- A steering reducer lies with its flange on a steel plate. This part presses the flange down and carries the protective can over the motor.
- Datum: the plate's upper face and the steering axis.
- Flange: 147 mm in diameter, 11 mm thick. Ten M5 × 35 screws of class 10.9 on a 132 mm circle go through it, at 30° steps without 0° and 180°, and need about 10 mm in the plate.
- Above the flange the reducer's body is 115 mm in diameter.
- The can is 165 mm in diameter. It seats 50 mm above the plate, with four M5 screws on 142 mm at 45°.
- The joint must hold 484 N m by friction. Count on 8 kN a screw.
- It stands in the open, in rain and dust.
- Needed: four a year.

All the clamping force has to reach the reducer's flange and none may be lost on the plate. The collar therefore seats on the flange's upper face, and its outer skirt stops 0.3 mm short of the plate. Rain and dust would get in through that gap, so a bead of neutral-cure silicone closes it all round once the screws are tight. The can is bedded in the same sealant.

It is round throughout, so it is turned from thick 6061-T6 tube, with the holes made on the mill. The outside is 165 mm, flush with the can. The bore is 115.2 mm over the body and 148 mm round the flange.

At 50 mm high, plain through holes would need very long screws. Counterbores 26 mm deep leave 13 mm of collar: with 1 mm of washer and 11 mm of flange, that leaves 10 mm of an M5 × 35 for the plate. Ten screws at 8 kN press on about 6,100 mm² of flange, or 13 MPa, which the aluminium takes easily. Under bare heads it wouldn't: each would bear on about 27 mm², which makes 300 MPa, and 6061-T6 yields at about 275 MPa. A hardened washer of 5.3 × 9 × 1 mm therefore goes under each head. It spreads the force over 40 mm², or 200 MPa. With a friction of 0.15 the ten screws hold 10 × 8 kN × 0.15 × 66 mm = 790 N m, against the 484 asked.

Four M5 threads, 12 mm deep, hold the can between the counterbores.

The model, in build123d:

```python
"""Steering collar. Clamps the reducer's flange to the plate and carries the can."""

import math
from types import SimpleNamespace as Sizes
from build123d import *

PITCH = {3: 0.5, 4: 0.7, 5: 0.8, 6: 1, 8: 1.25, 10: 1.5, 12: 1.75, 16: 2, 20: 1.5}  # ISO coarse threads; M20 x 1.5 is that of cable glands
CORE = {3: 2.5, 4: 3.3, 5: 4.2, 6: 5, 8: 6.8, 10: 8.5, 12: 10.2, 16: 14, 20: 18.5}  # tap drills
CLEAR = {3: 3.4, 4: 4.5, 5: 5.5, 6: 6.6, 8: 9, 10: 11, 12: 13.5}  # ISO 273 medium
COUNTERBORE = {3: 6.5, 4: 7.8, 5: 9.5, 6: 11, 8: 14.5, 10: 17.5}
LEAD_IN = 0.5  # chamfer on seats, spigots and shaft ends
EASY = 0.2
PILOT = 2.5
SEAL_GAP = 2
CAN_FLOOR = 9
ENCODER_H = 11.5
SLEEVE_HEAD = 4
BRAKE_PILOT = 2  # how deep the brake stands in the can, and the encoder's reader in the brake
TEN_SCREWS = (30, 60, 90, 120, 150, 210, 240, 270, 300, 330)  # of the flange's twelve holes, those at 0 and 180 degrees stay free


def cartridge(**given):
    """The catalogue sizes of reducer, motor, bearing and brake, and the heights that follow from them."""
    j = Sizes(**given)
    j.low = j.outz - SLEEVE_HEAD - 0.5 - j.length  # the reducer's input end
    j.mate = j.outz - PILOT  # face of the link that the output carries
    j.skirt = j.mate - SEAL_GAP
    j.coil_top = j.low - 3.5
    j.stack_top = j.coil_top - (j.coil - j.stack) / 2
    j.floor = j.coil_top - j.coil - 1.5
    j.rear = j.floor - CAN_FLOOR
    j.tail = j.rear - j.brake_h - ENCODER_H
    j.can_pcd, j.brake_pcd = (j.body + j.stator) / 2, min(j.brake - 8, math.floor(j.stator - 2 * j.rim - j.lead))
    j.stub_d, j.sleeve, j.passage = j.bearing_d - 1, j.bearing_d - 5, j.shaft + 7.5
    j.can_end, j.reader_pilot = j.rear - BRAKE_PILOT, j.stub_d + 14
    j.tail_bearing, j.tail_od = {20: ("6704", 27), 15: ("6702", 21)}[j.sleeve]
    j.pin, j.pin_l = j.screw + 1, 16 if j.ft > 10 else 12  # clocks the housing
    return j


SIZE32 = cartridge(size=32, ratio=160, od=147, ft=11, pcd=132, screw=5, screw_l=20, angles=TEN_SCREWS, body=115, depth=32.5, outz=25, length=60, bore=36,
                   shaft=44, outd=97, opcd=72, on=12, om=5, clock=0, pin_at=15, ind=54, stator=85, stack=23, coil=34, gap_d=63, rotor_bore=51, rim=2.2, bearing="6805", bearing_d=25, bearing_od=37,
                   brake=86, brake_h=16, can_screw=4, can_screw_l=65, lead=6, seal=(149, 153), grams=(3060, 900, 400, 470, 210, 620), motor_nm=2.4, brake_nm=3, gear_nm=281, rated=265, peak=484, speed=30)
STEER = Sizes(seat_z=760, plate=25, plate_d=175, d=165, tongue=(140, 200), floor=17, gland=20, collar=50, collar_grip=13, can_h=129, can_pcd=142, hub_d=160, hub_bore=110, hub_pcd=134, pin=8, hose_z=700, hose=30, lock=45, speed=20)
DOWN = (Align.CENTER, Align.CENTER, Align.MAX)


def polar(pcd, angles, z=0.0):
    return [Pos(pcd / 2 * math.cos(math.radians(a)), pcd / 2 * math.sin(math.radians(a)), z) for a in angles]


def ring(pcd, count, z=0.0, start=0.0):
    return polar(pcd, [start + 360 * k / count for k in range(count)], z)


def outline(points, plane=Plane.XY):
    with BuildSketch(plane) as sketch:
        with BuildLine():
            Polyline(*points, close=True)
        make_face()
    return sketch.sketch


def turned(*corners):
    """Half the section of a round piece, from its corners (diameter, z) or (diameter, z, chamfer)."""
    flat, points = [Vector(c[0] / 2, c[1]) for c in corners], []
    for k, (corner, here) in enumerate(zip(corners, flat)):
        sides = (flat[k - 1], flat[(k + 1) % len(flat)])
        points += [here + (side - here).normalized() * corner[2] for side in sides] if len(corner) > 2 else [here]
    return outline([(p.X, p.Y) for p in points], Plane.XZ)


def holes(spots, d, depth):
    """Holes that go down from each spot."""
    with Locations(*spots):
        Cylinder(d / 2, depth, align=DOWN, mode=Mode.SUBTRACT)


def tapped(spots, m, depth):
    """Blind threads, with the tap drill's run-out under them."""
    holes(spots, m, depth)
    holes(spots, CORE[m], depth + 2 * PITCH[m])


def counterbored(spots, m, depth, sink):
    holes(spots, CLEAR[m], depth)
    holes(spots, COUNTERBORE[m], sink)


def flange_spots(j, z):
    return polar(j.pcd, j.angles, z)


j, s = SIZE32, STEER
with BuildPart() as collar:
    revolve(turned((j.od + 1, 0.3, LEAD_IN), (s.d, 0.3), (s.d, s.collar, 1), (j.body + EASY, s.collar), (j.body + EASY, j.ft, LEAD_IN), (j.od + 1, j.ft)), Axis.Z)  # sealant closes the gap under the skirt, and beds the can
    counterbored(flange_spots(j, s.collar), j.screw, s.collar - j.ft, s.collar - j.ft - s.collar_grip)  # with room for a 1 mm washer under each head
    tapped(ring(s.can_pcd, 4, s.collar, 45), 5, 12)

result = collar.part
```
